This housing closes the rear of a servo motor's brake chamber and holds the resolver and the signal connector.
- Datum: rear face of the housing in front, and the shaft axis; depths rearward, x sideways, y up.
- That housing has a 27 H6 bore, 3 mm deep, and three M3 threads at radius 24 mm (0, 120, 240°). A 1.5 mm gasket between the two is to be squeezed to 1.2 mm; its nose, 5.2 mm wide with a round end centred at (0, 27), needs a notch in this housing.
- Resolver stator: 37 mm across, 16 long, front face 6.2 mm deep. It is turned to its zero, then clamped from behind by a plate with three M3 screws at radius 23 (60, 180, 300°).
- A 16 mm turning spacer passes through the front wall; sensor leads pass at radius 24.4, 150°.
- Connector: 28 mm square base, 40 mm above the axis at x = -15, 17.2 mm deep, screws M3, 22.6 mm apart; its leads come up through the middle, inside a 23 x 1.5 mm O-ring under the base.
- Cover: bears 33.2 mm deep; four M4 screws at (±31, ±14.5); its round lip, 57.6 mm across, reaches 1.8 mm into this housing.
- IP64; 20,000 a year.

Concentricity of the resolver decides the machining: the front pilot is turned to h6, and the 37 H7 resolver seat is held within 0.04 mm of it.

The blank is gravity die-cast A356, because the connector needs a thick top. On the connector's side the upper corner is left full to carry the base. The other three corners are notched.

- A round land, 54 mm across and 1.2 mm high, meets the housing in front metal to metal and so limits the gasket's squeeze.
- The pilot, 26.97 mm across, stands 2.5 mm above the land and stays clear of the bottom of the 3 mm bore.
- The resolver sits in a ring boss that holds about 9 mm of its length.
- The three clamp bosses end 1 mm short of the resolver's rear face, so the screws press on the resolver and not on the bosses.
- The front wall is 4 mm thick behind the gasket face, with a bore round the spacer that narrows from 22 to 21.2 mm.

The model, in CadQuery:

```python
"""Rear housing. z = 0 is the gasket face, 1.2 mm behind the rear face of the housing in front, and z runs forward; x and y are the brief's."""

import math
import cadquery as cq

HALF = 36                       # shaft height, half the square
FLAT = 21                       # half the width of each flat
NOTCH_R = 12.5
EDGE_R, BLEND_R = 2, 1.5
DRAFT = 0.6                     # outside of the housings
POUR_STOCK = 1
REAR_PILOT_PLAY = 0.03
LEAD = 0.5                      # lead-in chamfers
REAR_L = 32
GASKET_GAP = 1.2
PAD_Y = 40                      # receptacle pads above the axis
SHOULDER_D = 27
CLAMP_GAP = 1                   # the clamp's bosses end this far short of the resolver's rear face, so that the screws press on the resolver
WINDOW_R, WINDOW_ANGLE = 24.4, 150      # the sensor's leads pass the front wall here
REAR_WALL, REAR_ROOM_D, REAR_PILOT_L, REAR_BORE = 4, 59, 2.5, 22
SPOT_D, SPOT_Z = 6, -3.5        # spot faces for its screws
REAR_SCREW_R = 24
RESOLVER_D = 37
RESOLVER_L = 16
RESOLVER_Z = -5
RESOLVER_BOSS_D, RESOLVER_BOSS_Z = 41, -14
CLAMP_R = 23
LAND_D = 54                     # centres the gasket, and limits its squeeze
NOTCH_AT, NOTCH_D = (0, 27), 6  # takes the gasket's nose
COVER_SCREW_AT = (31, 14.5)
SIGNAL_AT = (-15, -REAR_L / 2)
PORT_D = 22
BASE_W = 28
BASE_SCREWS = 22.6
SCREWS = {3: (5.5, 3, 0.5, 2.5, 3.4), 4: (7, 4, 0.7, 3.3, 4.5)}
COVER_THREAD = 8
PAD_THREAD = 6.5
CLAMP_THREAD = 7.5
CLAMP_BOSS_Z = RESOLVER_Z - RESOLVER_L + CLAMP_GAP


def tan(degrees):
    return math.tan(math.radians(degrees))


def polar(r, degrees):
    return r * math.cos(math.radians(degrees)), r * math.sin(math.radians(degrees))


def level(z):
    return cq.Workplane("XY", origin=(0, 0, z))


def pad_plane(y=PAD_Y):
    """The signal receptacle's pad: x along the shaft, z up."""
    return cq.Workplane(cq.Plane((SIGNAL_AT[0], y, SIGNAL_AT[1]), (0, 0, 1), (0, 1, 0)))


def facing_back(z):
    """A face that looks toward the cover."""
    return cq.Workplane(cq.Plane((0, 0, z), (1, 0, 0), (0, 0, -1)))


def revolved(points):
    """A closed outline of (radius, z), revolved about the shaft's axis."""
    return cq.Workplane("XZ").polyline(points).close().revolve(360, (0, 0, 0), (0, 1, 0))


def drilled_depth(size, thread):
    """Full-diameter depth of the tap drill's hole: two pitches past the thread."""
    return thread + 2 * SCREWS[size][2]


def tapped(places, size, thread):
    """Blind tapped holes, down from the workplane's points, with their drill's point."""
    core, deep = SCREWS[size][3] / 2, drilled_depth(size, thread)
    hole = revolved([(0, 0), (size / 2, 0), (size / 2, -thread), (core, -thread), (core, -deep), (0, -deep - core * tan(20))]).val()
    return places.eachpoint(lambda loc: hole.moved(loc), True)


end_z, land_z = -REAR_L - POUR_STOCK, GASKET_GAP + POUR_STOCK
pilot_r, seat_r, room_r = (SHOULDER_D - REAR_PILOT_PLAY) / 2, RESOLVER_D / 2, REAR_ROOM_D / 2

# the body's section: a square with a round notch in three of its corners
outline = [(FLAT, -HALF), (FLAT, -FLAT), (HALF, -FLAT), (HALF, FLAT), (FLAT, FLAT), (FLAT, PAD_Y),
           (-HALF, PAD_Y), (-HALF, -FLAT), (-FLAT, -FLAT), (-FLAT, -HALF), (FLAT, -HALF)]
notches = cq.selectors.BoxSelector((-FLAT - 1, -FLAT - 1, -1), (FLAT + 1, FLAT + 1, 1))
section = (
    cq.Sketch()
    .polygon(outline)
    .vertices(-notches).fillet(EDGE_R)
    .reset()
    .vertices(notches).fillet(NOTCH_R)
    .reset()
)
body = (
    cq.Workplane("XY")
    .placeSketch(section)
    .extrude(end_z, taper=DRAFT)
    .faces("<Z").edges().fillet(BLEND_R)
)
# rear face
body = body.cut(level(-REAR_L).rect(4 * HALF, 4 * HALF).extrude(-2))

# a level seat for the receptacle on the drafted top
seat = cq.Sketch().rect(BASE_W + 0.4, BASE_W + 0.4).vertices().fillet(EDGE_R).reset()
body = body.union(pad_plane().placeSketch(seat).extrude(-1, taper=-10))

# land and pilot
front = (
    cq.Workplane("XY")
    .circle(LAND_D / 2).extrude(GASKET_GAP)
    .faces(">Z").workplane()
    .circle(pilot_r).extrude(REAR_PILOT_L)
    .faces(">Z").edges().chamfer(LEAD)
)
body = body.union(front)
body = body.cut(level(land_z).pushPoints([NOTCH_AT]).circle(NOTCH_D / 2).extrude(-land_z - 0.4, taper=8))

# resolver chamber
room = revolved([(0, -REAR_WALL), (room_r - (REAR_L - REAR_WALL) * tan(1.8), -REAR_WALL), (room_r, end_z), (0, end_z)])
body = body.cut(room.faces(">Z").edges().fillet(1.5))
# the opening under the signal receptacle
body = body.cut(pad_plane(PAD_Y + 1).circle((PORT_D + 0.1) / 2).extrude(-23, taper=2.5))
body = body.union(level(RESOLVER_BOSS_Z).circle(RESOLVER_BOSS_D / 2).extrude(-REAR_WALL - RESOLVER_BOSS_Z, taper=-2))
body = body.union(
    level(CLAMP_BOSS_Z)
    .polarArray(CLAMP_R + 3.5, 60, 360, 3)
    .slot2D(7 + 6.5, 6.5)
    .extrude(-REAR_WALL - CLAMP_BOSS_Z, taper=-2.5)
)

# bore and resolver seat
cast_r = seat_r - POUR_STOCK
body = body.cut(revolved([
    (0, land_z + REAR_PILOT_L), (REAR_BORE / 2, land_z + REAR_PILOT_L), (REAR_BORE / 2 - 0.4, RESOLVER_Z + 2),
    (cast_r - 1.7, RESOLVER_Z + 2), (cast_r - 1.5, RESOLVER_Z - POUR_STOCK), (0, RESOLVER_Z - POUR_STOCK),
]))
body = body.cut(revolved([
    (0, RESOLVER_Z), (seat_r, RESOLVER_Z), (seat_r, RESOLVER_BOSS_Z + LEAD), (seat_r + LEAD, RESOLVER_BOSS_Z), (0, RESOLVER_BOSS_Z),
]))
body = body.cut(
    level(land_z)
    .pushPoints([polar(WINDOW_R, WINDOW_ANGLE)])
    .circle(6.5 / 2)
    .extrude(-REAR_WALL - land_z, taper=5)
)

# screws of the receptacle, the cover and the clamp
body = body.cut(tapped(pad_plane().rarray(BASE_SCREWS, BASE_SCREWS, 2, 2), 3, PAD_THREAD))
body = body.cut(tapped(facing_back(-REAR_L).rarray(2 * COVER_SCREW_AT[0], 2 * COVER_SCREW_AT[1], 2, 2), 4, COVER_THREAD))
body = body.cut(tapped(facing_back(CLAMP_BOSS_Z).polarArray(CLAMP_R, 60, 360, 3), 3, CLAMP_THREAD))

# the housing's own screws, with their spot faces
body = body.cut(level(GASKET_GAP).polarArray(REAR_SCREW_R, 0, 360, 3).circle(SCREWS[3][4] / 2).extrude(SPOT_Z - GASKET_GAP))
body = body.cut(level(SPOT_Z).polarArray(REAR_SCREW_R, 0, 360, 3).circle(SPOT_D / 2).extrude(-REAR_WALL - SPOT_Z))

result = body
```
